Needed: one half of a two-part clamp that ties a cross tube to a leg tube under a spraying drone. 120,000 a year.

Datum: the point where the two tube axes meet; x along the cross tube, z upward, y square to both.
- Leg: 24 mm diameter, in the x-z plane, leaning 9.5° from z toward +x at the top; it runs through.
- Cross tube: 20 mm diameter, along +x, its end at x = 14.8 to 15.3.
- The opposite half lies at y below -0.2. It has pilot holes for 3.5 mm thread-forming screws, 13 mm long, at (x, z) = (23, 17), (19, -18) and (-18, 3).
- Pull along the cross tube: 250 N.
- Mud, crop chemicals, hosing, 0 to 45 °C.

At this number a moulding in PA6-GF30 is the obvious choice: it is stiff enough to clamp and doesn't corrode. The tool opens along y. Both half bores then release without side cores, because the part stops 0.2 mm short of the tubes' middle. With the other half that leaves a 0.4 mm gap, so the screws squeeze the tubes before the halves can meet.

The half sleeves have 3 mm walls. The one on the leg is 47 mm long, and the one on the cross tube reaches 43.5 mm from the leg's axis, which gives at least 28 mm of grip. A 3 mm web joins them and carries the three screws, with one on each side of the cross tube and one behind the leg.

The holes are 3.8 mm, so the screws pass freely and bite only in the other half. The 250 N is held by friction alone, and I would confirm that with a pull test.

The model, in FreeCAD:

```python
"""Tee cap."""

import math
import FreeCAD as App
import Part
from FreeCAD import Vector

DRAFT, SLIGHT = 1.0, 0.6  # on moulded and die-cast walls; on ribs, bores and long faces
CLEAR = {2.9: 3.2, 3: 3.4, 3.5: 3.9, 4: 4.5, 5: 5.5, 6: 6.6}
LEG_D = 24
BRACE_D = 20
LEG_SPLAY = 9.5
TEE_SCREWS = [(23, 17), (19, -18), (-18, 3)]


def sin(angle):
    return math.sin(math.radians(angle))


def cos(angle):
    return math.cos(math.radians(angle))


def tan(angle):
    return math.tan(math.radians(angle))


X, Y = Vector(1, 0, 0), Vector(0, 1, 0)


def corner(before, point, after, radius):
    """Start, middle and end of the arc that rounds a corner."""
    a, b = (before - point).normalize(), (after - point).normalize()
    half, inward = a.getAngle(b) / 2, (a + b).normalize()
    centre = point + inward * (radius / math.sin(half))
    return [point + a * (radius / math.tan(half)), centre - inward * radius, point + b * (radius / math.tan(half))]


def sketch(outline, level=0, inset=0):
    """The wire along a convex, anticlockwise outline of (x, z) or (x, z, corner radius), square to Y."""
    points, count = [Vector(p[0], level, p[1]) for p in outline], len(outline)
    normals = [(Y * -1).cross(points[k] - points[k - 1]).normalize() for k in range(count)]
    turns = list(zip(normals, normals[1:] + normals[:1]))
    points = [p + (a + b) * (inset / (1 + a.dot(b))) for p, (a, b) in zip(points, turns)]
    stops = []
    for k, given in enumerate(outline):
        if given[2:]:
            stops.append(corner(points[k - 1], points[k], points[(k + 1) % count], given[2] - inset))
        else:
            stops.append([points[k]])
    edges = []
    for before, here in zip(stops[-1:] + stops[:-1], stops):
        edges.append(Part.LineSegment(before[-1], here[0]).toShape())
        if here[1:]:
            edges.append(Part.Arc(*here).toShape())
    return Part.Wire(edges)


def prism(outline, start, end, draft):
    """An extrusion along Y that narrows by draft from start to end."""
    wires = [sketch(outline, level, abs(level - start) * tan(draft)) for level in (start, end)]
    return Part.makeLoft(wires, True, True)


def turned(profile, tilt):
    """A profile of (r, z) revolved about z, then tilted about Y."""
    points = [Vector(r, 0, z) for r, z in profile]
    face = Part.Face(Part.makePolygon(points + points[:1]))
    solid = face.revolve(Vector(0, 0, 0), Vector(0, 0, 1), 360)
    return solid.rotated(Vector(0, 0, 0), Y, tilt)


def peg(start, along, d, length, draft=0):
    if not draft:
        return Part.makeCylinder(d / 2, length, start, along)
    return Part.makeCone(d / 2, d / 2 - length * tan(draft), length, start, along)


def hole(start, along, d, depth, draft=0):
    return peg(start, along, d, depth, draft)


def tee_bores():
    up = Vector(sin(LEG_SPLAY), 0, cos(LEG_SPLAY))
    return [peg(up * -30, up, LEG_D, 60), peg(Vector(0, 0, 0), X, BRACE_D, 50)]


side = 1
boss = 4.2
bore = CLEAR[3.5]

half = turned([(0, -24), (LEG_D / 2 + 3, -23.5), (LEG_D / 2 + 3, 23.5), (0, 24)], LEG_SPLAY)
half = half.fuse(turned([(0, 0), (BRACE_D / 2 + 3, 0), (BRACE_D / 2 + 3, 43.5), (0, 44)], 90))
half = half.fuse(prism([(-24, -4, 4), (0, -22), (24, -24, 4), (34, 0), (28, 22, 4), (0, 23), (-24, 10, 4)], 0, side * 3.2, DRAFT))
for x, z in TEE_SCREWS:
    half = half.fuse(peg(Vector(x, 0, z), Y * side, 8, boss, DRAFT))
half = half.removeSplitter()

half = half.cut(Part.makeCylinder(100, 50, Vector(0, side * 0.2, 0), Y * -side))
for tool in tee_bores():
    half = half.cut(tool)
for x, z in TEE_SCREWS:
    half = half.cut(hole(Vector(x, 0, z), Y * side, bore - 0.1, 16, -SLIGHT))
    half = half.cut(hole(Vector(x, side * boss, z), Y * side, 7, 12, -DRAFT))

result = half.removeSplitter()
Part.show(result)
```
